- Carries a robot's wrist ahead of its elbow, and turns with it about its own axis.
- Datum: the face of the rear neighbour. The front neighbour's face is 231 mm ahead, on the same axis.
- Both neighbours are 106 mm across, with a 66 mm recess at least 6 mm deep, eight M5 threads on a 92 mm circle, and one 4 mm dowel on that circle, 22.5° from a screw. The dowels are in line.
- The M5 heads are 8.5 mm across and bear on this part, at 6 kN each.
- Five leads run through the middle; their plugs measure 16 × 11 mm.
- Load: 930 N m in bending and 93 N m in torsion, at the drives' peaks.
- Every gram hangs on the elbow.
- 200 a year.

Bending sets the tube's section. At 75 mm outside and 63 mm inside, 930 N m gives 930,000 / 20,800 = 45 MPa, against a yield of 165 MPa for A356 in T6.

Tube and flanges are one sand casting round one core, so there is no joint between them to weld or bond. Both flanges are then turned, the second true to the first, with a 66 mm pilot at each end.

Eight screws on 92 mm see at most 4 × 930 / (8 × 0.092) = 5.1 kN each from bending, below their 6 kN preload, so the joints stay shut at the screws.

The heads need a flat seat. The flanges' inner faces are therefore turned down to 82 mm across, which clears the heads. The flanges are 10 mm thick at the rear and 14 mm at the front. The bore narrows to 56 mm at both mouths, still ample for the plugs.

The model, in OpenSCAD:

```openscad
// Forearm tube; z runs forward along its axis, and the rear neighbour's face lies at z = 151. The casting is solution treated and aged to T6 before it is machined.

$fn = 96;
eps = 0.1;

PLAY = 0.04;
LEAD = 0.5;  // lead-in chamfers, and those on cut edges that a hand meets
LINK_DOWEL = [4, 10];  // diameter and length; one clocks the joint at each end, half its length in each side
CLEAR_5 = 5.5;

function polar(r, angle) = [r * cos(angle), r * sin(angle)];
function ring(circle, count, start = 0) =
    [for (k = [0 : count - 1]) polar(circle / 2, start + 360 * k / count)];

COLLAR_D = 106;
JOINT_X = 151;
SLEEVE_X = 382;
TUBE_PILOT = 66;
TUBE_SPOTS = ring(92, 8);
TUBE_DOWEL_SPOTS = [polar(46, 22.5)];
TUBE_D = 75;
TUBE_BORE = 63;
TUBE_MOUTH = 56;
TUBE_LAND = 82;
TUBE_STOCK = 2;
REAR_FLANGE_X = JOINT_X + 10;
FRONT_FLANGE_X = SLEEVE_X - 14;

// The points of an arc of radius r that rounds the corner p between a and b.
function rounded(a, p, b, r, n = 8) =
    let (
        u = (a - p) / norm(a - p),
        v = (b - p) / norm(b - p),
        corner = acos(u * v),
        turn = 180 - corner,
        t = r / tan(corner / 2),
        c = p + (u + v) / norm(u + v) * r / sin(corner / 2),
        from = p + u * t - c,
        to = p + v * t - c
    )
    [for (k = [0 : n]) c + (from * sin(turn * (1 - k / n)) + to * sin(turn * k / n)) / sin(turn)];

// Half section of the outside: machined ends and flanges, with the cast skin between them.
module tube_outside() {
    pilot = (TUBE_PILOT - PLAY) / 2;
    collar = COLLAR_D / 2;
    start = JOINT_X - 4;
    end = SLEEVE_X + 4;
    rear = REAR_FLANGE_X + TUBE_STOCK;
    front = FRONT_FLANGE_X - TUBE_STOCK;
    rear_land = [TUBE_LAND / 2, rear + 1];
    rear_neck = [TUBE_D / 2, rear + 7];
    front_neck = [TUBE_D / 2, front - 5];
    front_land = [TUBE_LAND / 2, front - 1];

    polygon(concat(
        [
            [0, start], [pilot - LEAD, start], [pilot, start + LEAD], [pilot, JOINT_X],
            [collar - LEAD, JOINT_X], [collar, JOINT_X + LEAD],
            [collar, REAR_FLANGE_X - LEAD], [collar - LEAD, REAR_FLANGE_X],
            [TUBE_LAND / 2, REAR_FLANGE_X], rear_land
        ],
        rounded(rear_land, rear_neck, front_neck, 10),
        rounded(rear_neck, front_neck, front_land, 5),
        [
            front_land, [TUBE_LAND / 2, FRONT_FLANGE_X],
            [collar - LEAD, FRONT_FLANGE_X], [collar, FRONT_FLANGE_X + LEAD],
            [collar, SLEEVE_X - LEAD], [collar - LEAD, SLEEVE_X],
            [pilot, SLEEVE_X], [pilot, end - LEAD], [pilot - LEAD, end], [0, end]
        ]
    ));
}

// Half section of the room inside.
module tube_room() {
    rear_mouth = [TUBE_MOUTH / 2, JOINT_X + 4];
    rear_bore = [TUBE_BORE / 2, REAR_FLANGE_X + 12];
    front_bore = [TUBE_BORE / 2, FRONT_FLANGE_X - 10];
    front_mouth = [TUBE_MOUTH / 2, SLEEVE_X - 4];

    polygon(concat(
        [[-1, JOINT_X - 10], [TUBE_MOUTH / 2, JOINT_X - 10], rear_mouth],
        rounded(rear_mouth, rear_bore, front_bore, 10),
        rounded(rear_bore, front_bore, front_mouth, 10),
        [front_mouth, [TUBE_MOUTH / 2, SLEEVE_X + 10], [-1, SLEEVE_X + 10]]
    ));
}

// Like through holes in a flange between two heights.
module drill(spots, d, start, end) {
    for (spot = spots)
        translate([spot[0], spot[1], start - eps])
            cylinder(d = d, h = end - start + 2 * eps);
}

difference() {
    rotate_extrude($fn = 192)
        difference() {
            tube_outside();
            tube_room();
        }
    for (flange = [[JOINT_X, REAR_FLANGE_X], [FRONT_FLANGE_X, SLEEVE_X]]) {
        drill(TUBE_SPOTS, CLEAR_5, flange[0], flange[1]);
        drill(TUBE_DOWEL_SPOTS, LINK_DOWEL[0], flange[0], flange[1]);
    }
}
```
